- Sits between a small motor and the solar panel above it in a shaking toy. It holds the motor down in its seat and presses the panel up against two stops.
- Datum: front face of a pair of plastic ribs ahead of the motor.
- The ribs are 1.2 mm thick. The motor, a 6 mm round can, begins 1.5 mm behind the datum and runs back 12 mm. Rib tops and can top are level.
- The panel's flat underside is 0.7 mm above them.
- Side walls stand 6.2 mm apart.
- Panel thickness varies, and nobody will shim it.
- It must grip both motor and panel without separate glue, at up to 50 °C; 300,000 a year.

Something soft has to fill a 0.7 mm gap, push both ways and stick to both sides. Double-sided foam tape does all three, and a steel-rule die cuts it from the strip at almost no cost.

I take tape 1 mm thick. In the gap it is squeezed by 30%, which keeps it pressing when the panel comes out a little thick or thin. The pad is 8 mm long and 5.6 mm wide, leaving 0.3 mm to each side wall so that it drops in without rubbing.

Its front edge lines up with the ribs' front face. It therefore rests on the ribs and on 6.5 mm of the can's length. The can is round, so only its crest bears fully; the panel gets the whole flat face. Corners of 0.5 mm radius are less likely to lift than sharp ones. How the adhesive holds at 50 °C is still to be tested.

The part in FreeCAD (millimetres):

```python
"""Foam pad, not yet squeezed. The origin is the middle of its underside, x points forward, and the ribs' front face is at x = 4."""

import FreeCAD as App
import Part
from FreeCAD import Vector

PAD_L, PAD_W, PAD_T, PAD_R = 8, 5.6, 1, 0.5

pad = Part.makeBox(PAD_L, PAD_W, PAD_T, Vector(-PAD_L / 2, -PAD_W / 2, 0))
upright = [
    e for e in pad.Edges
    if e.BoundBox.ZLength > PAD_T / 2
]
pad = pad.makeFillet(PAD_R, upright)

result = pad
Part.show(result)
```
